Acid vapour from a tank is drawn off into a PP exhaust duct through a 1/2 in tube. The duct's wall is too thin for a pipe thread, so the tube's fitting needs a port on it.

- Duct: pipe 48.3 mm outside, 38.1 mm bore. The port points straight down from its lowest line, and a round hole can be drilled there to suit.
- Fitting: 3/8 NPT male thread, 17.1 mm in diameter and 9 mm long; allow 3 mm more for its end.
- The joint to the duct is permanent and gas-tight against a slight vacuum.
- Loads: the tube's weight and the torque of tightening the fitting.
- HF and HCl vapour, some condensate.
- Two per cabinet, 80 a year.

The duct's wall is 5.1 mm, less than the 12 mm that the fitting needs. A boss turned from PP bar adds the depth and can be welded to the duct.

It has two steps. A spigot of 24.9 mm fits a 25 mm hole, and a 30 mm shoulder rests on the pipe's outermost line. The pipe curves away from that flat shoulder: beside the spigot the gap is 3.5 mm. The spigot is therefore 5.5 mm long, so that it still sits 2 mm in the wall there and keeps the boss square while it is welded. One of 3 mm would hang free at both sides. The weld fills the wedge under the shoulder.

Head and spigot together give 15.5 mm for the thread, which runs right through, and 3.9 mm of wall remain round it in the spigot. The outer edge has a 1 mm chamfer.

CAD program (CadQuery, mm):

```python
"""Duct boss. Its shoulder lies at z = 0, and z points out of the duct: downward once it is fitted."""

import cadquery as cq

NPT = {"1/8": (10.3, 0.94), "1/4": (13.7, 1.41), "3/8": (17.1, 1.41), "1/2": (21.3, 1.81), "3/4": (26.7, 1.81)}
npt = "3/8"
BOSS_D, BOSS_H, BOSS_HOLE, BOSS_SPIGOT = 30, 10, 25, 5.5  # BOSS_HOLE is the hole in the duct

outer, spigot = BOSS_D / 2, BOSS_HOLE / 2 - 0.05
piece = (
    cq.Workplane("XZ")
    .polyline([
        (0, -BOSS_SPIGOT),
        (spigot - 0.5, -BOSS_SPIGOT),
        (spigot, 0.5 - BOSS_SPIGOT),
        (spigot, 0),
        (outer, 0),
        (outer, BOSS_H - 1),
        (outer - 1, BOSS_H),
        (0, BOSS_H),
    ])
    .close()
    .revolve(360, (0, 0), (0, 1))
    .faces(">Z")
    .workplane(origin=(0, 0, BOSS_H))
    .hole(NPT[npt][0])
)

result = piece
```
